The rotor is the moving half of a prosthetic knee. It carries the thigh's connector and works the damper that brakes the bend. Datum: knee axis, knee straight; x backward, z up, y from the middle.
- Axle 12 mm at x = 0, z = 0, fast in the rotor; bush flanges beside it at y = ±21.5.
- Damper pin 8 mm at x = 19.4, z = 0.8, also fast. The damper's eye, central, is a 17 mm ball with flats 11.2 mm apart; its bush, 10 mm outside, is 12 mm wide.
- Connector plate, 39.6 × 42.8 mm, on z = 10: pilot 14 × 1.3 mm, four M5 screws at (±10, ±16).
- Straight stop: pad from x = -20.5 to -15, top at z = 4, on a ledge whose rear edge, at x = -15, reaches down to z = -5; wall at x = -21, corners R3.2.
- Stop at 125°: shin pads facing back at x = -18, z = -19 to -13.6, y = ±6.5 to ±14.5.
- Damper force 9 kN; wearer 1,226 N.
- Nothing sweeps beyond 30 mm radius.
- Sweat and rain; 1,500 a year.

Two bores must stay parallel under 9 kN, so I mill the rotor from a 7075 block, ream both in one set-up, and anodise it. At 42.8 mm wide it leaves 0.1 mm to each bush flange.

A slot 12.4 mm wide takes the damper's eye and leaves two ears. At the slot's root the 9 kN acts on a lever of about 9 mm; even beside the tapped holes that is some 60 MPa. The ears are 8 mm in radius. A flat 7.55 mm from the pin's centre meets the shin's pads squarely at 125°, and still leaves 3.5 mm of metal round the pin.

The nose's underside lies at z = 4, on the pad. Below it the body steps back to x = -13.5 and turns clear of the ledge. The nose leans back and has its corners cut by 1.5 mm, so it touches no metal as it sinks into the pad. An M4 set screw holds the axle, and another the pin.

The model, in CadQuery:

```python
"""Rotor."""

import math
import cadquery as cq

FLEXION = 125
PITCH = {2: 0.4, 2.5: 0.45, 3: 0.5, 4: 0.7, 5: 0.8, 6: 1, 8: 1.25, 10: 1.5}  # ISO coarse threads
DRILL_POINT = 140
WALL_X = -21
LEDGE_TOP = 0
AXLE_D = 12
AXLE_GRUB = 4
AXLE_GRUB_Y = -10
AXLE_GRUB_TURN = 35
PIVOT_Z = -157
ROTOR_HALF, ROTOR_TOP, ROTOR_HUB, ROTOR_EAR = 21.4, 10, 11.5, 8
ROTOR_NOSE, ROTOR_FRONT, ROTOR_BACK = -20.5, -13.5, 21
NOSE_ROOT, NOSE_CORNER = 1, 1.5  # the nose leans back and has its corners cut, so that it meets no metal as it sinks into its pad
ROTOR_SLOT_HALF, ROTOR_SLOT_X, ROTOR_SLOT_R, LEAD_IN = 6.2, 10.2, 4.5, 0.5
PAD_THICK = 4
BUMP_THICK = 3
PLATE_LONG = 39.6
PLATE_PILOT_D = 14
PLATE_PILOT = 1.3
PLATE_SCREWS = [(x, y) for x in (-10, 10) for y in (-16, 16)]
PLATE_SCREW = 5
PIN_D = 8
PIN_GRUB = 4
PIN_GRUB_Y = 14
DAMPER_LONG, DAMPER_TILT = 159, 7
CRANK = (DAMPER_LONG * math.sin(math.radians(DAMPER_TILT)), PIVOT_Z + DAMPER_LONG * math.cos(math.radians(DAMPER_TILT)))


def sin(degrees):
    return math.sin(math.radians(degrees))


def cos(degrees):
    return math.cos(math.radians(degrees))


def tan(degrees):
    return math.tan(math.radians(degrees))


def tap_drill(d, pitch=None):
    return round(d - (pitch or PITCH[d]), 2)


def drill_depth(d, depth, pitch=None):
    return depth + 2 * (pitch or PITCH[d])


def tapped(d, depth, pitch=None):
    """A blind thread down from the origin, with the core hole under it."""
    core, deep = tap_drill(d, pitch) / 2, drill_depth(d, depth, pitch)
    tip = core / tan(DRILL_POINT / 2)
    return (
        cq.Workplane("XZ")
        .polyline([(0, 0), (d / 2, 0), (d / 2, -depth), (core, -depth), (core, -deep), (0, -deep - tip)])
        .close()
        .revolve(360, (0, 0), (0, 1))
    )


FAR = 60  # clear of the knee on every side


def rotor_flank():
    """The way (from +x, toward +z) that the rotor's underside faces, between hub and ear."""
    return math.degrees(math.atan2(CRANK[1], CRANK[0]) - math.acos((ROTOR_HUB - ROTOR_EAR) / math.hypot(*CRANK)))


FLEXED_X = CRANK[0] * cos(FLEXION) + CRANK[1] * sin(FLEXION)  # the damper's pin at full flexion
EAR_FLAT = FLEXED_X - WALL_X - BUMP_THICK
ROTOR_TAP = 10.5
NOSE_LOW = LEDGE_TOP + PAD_THICK
AXLE_GRUB_WAY = (cos(AXLE_GRUB_TURN), 0, -sin(AXLE_GRUB_TURN))
EAR_STOP = cq.Plane(origin=(CRANK[0], 0, CRANK[1]), xDir=(sin(FLEXION), 0, -cos(FLEXION)), normal=(-cos(FLEXION), 0, -sin(FLEXION)))  # faces the flat that stops the knee in flexion


def on_hub(angle):
    return (ROTOR_HUB * cos(angle), ROTOR_HUB * sin(angle))


def on_ear(angle):
    return (CRANK[0] + ROTOR_EAR * cos(angle), CRANK[1] + ROTOR_EAR * sin(angle))


def rotor_body():
    """The rotor before the step under its nose and the flat on its ears."""
    flank, crown, chin = rotor_flank(), 25, -122
    front, back = -PLATE_LONG / 2, ROTOR_BACK + 2.5
    return (
        cq.Workplane("XZ", origin=(0, ROTOR_HALF, 0))
        .moveTo(front, ROTOR_TOP)
        .lineTo(ROTOR_NOSE, NOSE_LOW)
        .lineTo(ROTOR_NOSE, LEDGE_TOP)
        .lineTo(*on_hub(chin))
        .threePointArc(on_hub((chin + flank) / 2), on_hub(flank))
        .lineTo(*on_ear(flank))
        .threePointArc(on_ear((flank + crown) / 2), on_ear(crown))
        .lineTo(back, ROTOR_TOP)
        .close()
        .extrude(2 * ROTOR_HALF)
        .edges(cq.selectors.NearestToPointSelector((front, 0, ROTOR_TOP)))
        .fillet(1)
        .edges(cq.selectors.NearestToPointSelector((back, 0, ROTOR_TOP)))
        .fillet(3)
        .faces("|Y")
        .edges()
        .chamfer(LEAD_IN)
    )


def nose_corner(side, on=5):
    """The two ends of the cut across one corner of the nose, carried on past it."""
    return [(ROTOR_NOSE - on, side * (ROTOR_HALF - NOSE_CORNER - on)), (ROTOR_NOSE + NOSE_CORNER + on, side * (ROTOR_HALF + on))]


rotor = rotor_body()

# the step under the nose
step = (
    cq.Workplane("XY", origin=(-FAR, -FAR, -FAR))
    .box(ROTOR_FRONT + FAR, 2 * FAR, NOSE_LOW + FAR, centered=False)
    .edges("|Y and >X and >Z")
    .fillet(NOSE_ROOT)
)
rotor = rotor.cut(step)
for side in (-1, 1):
    rotor = rotor.cut(cq.Workplane("XY").polyline([*nose_corner(side), (-FAR, side * FAR)]).close().extrude(FAR))

# the flat on the ears
rotor = rotor.cut(cq.Workplane(EAR_STOP).workplane(offset=EAR_FLAT).rect(2 * FAR, 2 * FAR).extrude(FAR))

# the slot between the ears
slot = (
    cq.Workplane("XY", origin=(ROTOR_SLOT_X, -ROTOR_SLOT_HALF, -FAR))
    .box(FAR - ROTOR_SLOT_X, 2 * ROTOR_SLOT_HALF, 2 * FAR, centered=False)
    .edges("|Z and <X")
    .fillet(ROTOR_SLOT_R)
)
rotor = rotor.cut(slot)

# the axle and the damper's pin, with their grub screws
rotor = (
    rotor
    .cut(cq.Workplane("XZ", origin=(0, FAR, 0)).circle(AXLE_D / 2).extrude(2 * FAR))
    .cut(cq.Workplane(cq.Plane(origin=(0, AXLE_GRUB_Y, 0), xDir=(0, 1, 0), normal=AXLE_GRUB_WAY)).circle(AXLE_GRUB / 2).extrude(FAR))
    .cut(cq.Workplane("XZ", origin=(CRANK[0], FAR, CRANK[1])).circle(PIN_D / 2).extrude(2 * FAR))
    .cut(cq.Workplane("XY", origin=(CRANK[0], PIN_GRUB_Y, CRANK[1])).circle(PIN_GRUB / 2).extrude(-FAR))
)

# the plate's screws and pilot
for x, y in PLATE_SCREWS:
    rotor = rotor.cut(tapped(PLATE_SCREW, ROTOR_TAP).translate((x, y, ROTOR_TOP)))
rotor = rotor.cut(cq.Workplane("XY", origin=(0, 0, ROTOR_TOP)).circle((PLATE_PILOT_D + 0.05) / 2).extrude(-(PLATE_PILOT + 0.2)))

result = rotor
```
